A cargo tray rolls out of a pickup on two tracks fixed to the bed. This is the left one. Sizes in mm are from its rear end, the floor and its inboard face.
- Three crossmembers, 45 wide, are welded to the inboard face, centred at 30, 250 and 1245.5.
- A fixed bearing, 52 × 15, on an M12 screw 30 ahead and 52 up, starts 15.5 outboard and carries 3.5 kN.
- A travelling bearing of that size, in the same plane, rolls on the track from 320.5 to 1180.5. At 320.5 it pushes up with 1.75 kN. It needs 2 of play.
- A 32 mm guide bearing on an upright M8 screw, 83 ahead and 24.5 outboard, takes 2.6 kN sideways.
- The tray's runner passes 41 outboard and 78 up, its lip 19 up. Its parts must lift straight out between 120 and 240.
- Grit and salt; 1,000 a year.

The travelling bearing needs a floor and a roof, so the rail is a channel: 52 + 2 + two 5 mm flanges make it 64 mm high. The upward 1.75 kN acts 20.5 mm from the web's middle. Spread at 45 degrees over 41 mm of lip, it gives 210 MPa. Mild steel would leave little margin, so the rail is 5 mm S355, laser cut, bent to a 9.5 mm inner radius and powder coated after welding.

At the rear the lip is cut away and the web rises as a 60 mm wide lug to hold the fixed axle. The lip is missing again from 115 to 250 mm, where the tray lifts out. At the loaded end of that gap it starts from an R25 scallop and a 30 degree ramp, not a sharp corner. It is complete from 282 mm, 38 mm before the bearing's last position. The guide's hole lies near the bend and is drilled after bending.

The part in FreeCAD (millimetres):

```python
"""Left rail."""

import math

import FreeCAD as App
import Part
from FreeCAD import Vector

RAIL_T = 5
RAIL_R = 9.5  # as tight as this gauge of S355 bends
M12_CLEAR = 12.5
M8_CLOSE = 8.4
BEARING_D = 52
GUIDE_D = 32
ROLL_PLAY, SIDE_PLAY = 2, 0.5
RAIL_H = BEARING_D + ROLL_PLAY + 2 * RAIL_T
RAIL_X, RAIL_FOOT, RAIL_LIP, RAIL_LEN = 420, 46, 35, 1268
RUNNER_X = 466
LUG_W, LUG_OVER, LUG_R, LUG_RELIEF = 60, 18, 20, 10
DECK_Z = 83
AXLE_Z = RAIL_T + BEARING_D / 2  # travelling axles above the floor, and fixed axles below the deck
GUIDE_X = RUNNER_X - RAIL_T - SIDE_PLAY - GUIDE_D / 2 - RAIL_X
GUIDE_Y = LUG_W + LUG_RELIEF + 13  # from the lug's end of the rail
LIFT_GAP = (115, 250)  # in the lips, from the same end: with its stops off, the tray is drawn on and lifted out here
RUN_OUT, RUN_OUT_ANGLE, RUN_OUT_R = 32, 30, 25  # at the gap's loaded end the lip's bend rises on a ramp from a round scallop


def folded(t, r, height, lip, foot):
    """A channel section of sheet t thick, with bends of inner radius r."""
    outer = r + t
    k = 1 - math.sqrt(0.5)  # from a bend's corner to the middle of its arc, per unit of radius

    def line(x1, z1, x2, z2):
        return Part.makeLine(Vector(x1, 0, z1), Vector(x2, 0, z2))

    def arc(x1, z1, x2, z2, x3, z3):
        return Part.Arc(Vector(x1, 0, z1), Vector(x2, 0, z2), Vector(x3, 0, z3)).toShape()

    return Part.Face(Part.Wire([
        line(lip, height, outer, height),
        arc(outer, height, k * outer, height - k * outer, 0, height - outer),
        line(0, height - outer, 0, outer),
        arc(0, outer, k * outer, k * outer, outer, 0),
        line(outer, 0, foot, 0),
        line(foot, 0, foot, t),
        line(foot, t, outer, t),
        arc(outer, t, t + k * r, t + k * r, t, outer),
        line(t, outer, t, height - outer),
        arc(t, height - outer, t + k * r, height - t - k * r, outer, height - t),
        line(outer, height - t, lip, height - t),
        line(lip, height - t, lip, height),
    ]))


def top_edges(box):
    """The edges along x at the top of a box, in order of y."""
    top = box.BoundBox.ZMax
    edges = [
        e for e in box.Edges
        if abs(e.CenterOfMass.z - top) < 0.01 and abs(e.Vertexes[0].X - e.Vertexes[1].X) > 0.01
    ]
    return sorted(edges, key=lambda e: e.CenterOfMass.y)


def track(broad_flange, length):
    """A channel whose lip gives way to an axle lug at y = 0, and to the lift-out gap. Base rail and runner are this shape, face to face."""
    bend = Vector(RAIL_R + RAIL_T, LIFT_GAP[1], RAIL_H - RAIL_R - RAIL_T)  # on the axis of the lip's bend
    ramp = math.radians(RUN_OUT_ANGLE)
    root, axle = bend.z - 1, DECK_Z - AXLE_Z
    start, end = LIFT_GAP[0] + RAIL_T, bend.y - RUN_OUT_R * math.sin(ramp)  # the web runs on unbent between a relief and the scallop
    along_x = Vector(1, 0, 0)

    channel = folded(RAIL_T, RAIL_R, RAIL_H, RAIL_LIP, broad_flange).extrude(Vector(0, length, 0))

    gaps = [
        Part.makeBox(RAIL_LIP, LUG_W + LUG_RELIEF, RAIL_H - root, Vector(0, 0, root)),
        Part.makeBox(RAIL_LIP, end - LIFT_GAP[0], RAIL_H - root, Vector(0, LIFT_GAP[0], root)),
    ]
    reliefs = [
        Part.makeCylinder(LUG_RELIEF / 2, RAIL_LIP, Vector(0, LUG_W + LUG_RELIEF / 2, root), along_x),
        Part.makeCylinder(RAIL_T / 2, RAIL_LIP, Vector(0, start - RAIL_T / 2, root), along_x),
    ]

    lug = Part.makeBox(RAIL_T, LUG_W, axle + LUG_OVER - root, Vector(0, 0, root))
    lug = lug.makeFillet(LUG_R, top_edges(lug))
    web = Part.makeBox(RAIL_T, end - start, RAIL_H - RAIL_T - root, Vector(0, start, root))
    web = web.makeFillet(2, top_edges(web)[:1])

    scallop_z = bend.z + RUN_OUT_R * math.cos(ramp)
    bottom = Vector(0, bend.y, bend.z)
    top = Vector(0, bend.y, 2 * scallop_z - bend.z)
    scallop_arc = Part.Arc(bottom, Vector(0, end - RUN_OUT_R, scallop_z), top).toShape()
    scallop = Part.Face(Part.Wire([scallop_arc, Part.makeLine(top, bottom)])).extrude(Vector(RAIL_LIP, 0, 0))

    # the ramp is straight in the blank, and winds round the bend
    sweep = Part.BRepOffsetAPI.MakePipeShell(Part.Wire([Part.makeLine(Vector(0, 0, 0), Vector(0, 0, RUN_OUT))]))
    sweep.setAuxiliarySpine(Part.makeHelix(4 * RUN_OUT, RUN_OUT, 1), True, 0)  # a quarter turn
    sweep.add(Part.makePolygon([
        Vector(-RAIL_LIP, -RAIL_LIP, 0),
        Vector(RAIL_LIP, -RAIL_LIP, 0),
        Vector(RAIL_LIP, 0, 0),
        Vector(-RAIL_LIP, 0, 0),
        Vector(-RAIL_LIP, -RAIL_LIP, 0),
    ]))
    sweep.build()
    sweep.makeSolid()
    run_out = sweep.shape()
    run_out.Placement = App.Placement(bend, App.Rotation(along_x, -90))

    axle_hole = Part.makeCylinder(M12_CLEAR / 2, RAIL_T, Vector(0, LUG_W / 2, axle), along_x)
    guide_hole = Part.makeCylinder(M8_CLOSE / 2, RAIL_T, Vector(GUIDE_X, GUIDE_Y, RAIL_H - RAIL_T))

    rail = channel
    for tool in gaps + reliefs:
        rail = rail.cut(tool)
    rail = rail.fuse(lug).fuse(web).removeSplitter()
    for tool in (scallop, run_out, axle_hole, guide_hole):
        rail = rail.cut(tool)
    return rail


def make_right_rail():
    return track(RAIL_FOOT, RAIL_LEN)


result = make_right_rail().mirror(Vector(0, 0, 0), Vector(1, 0, 0))
Part.show(result)
```
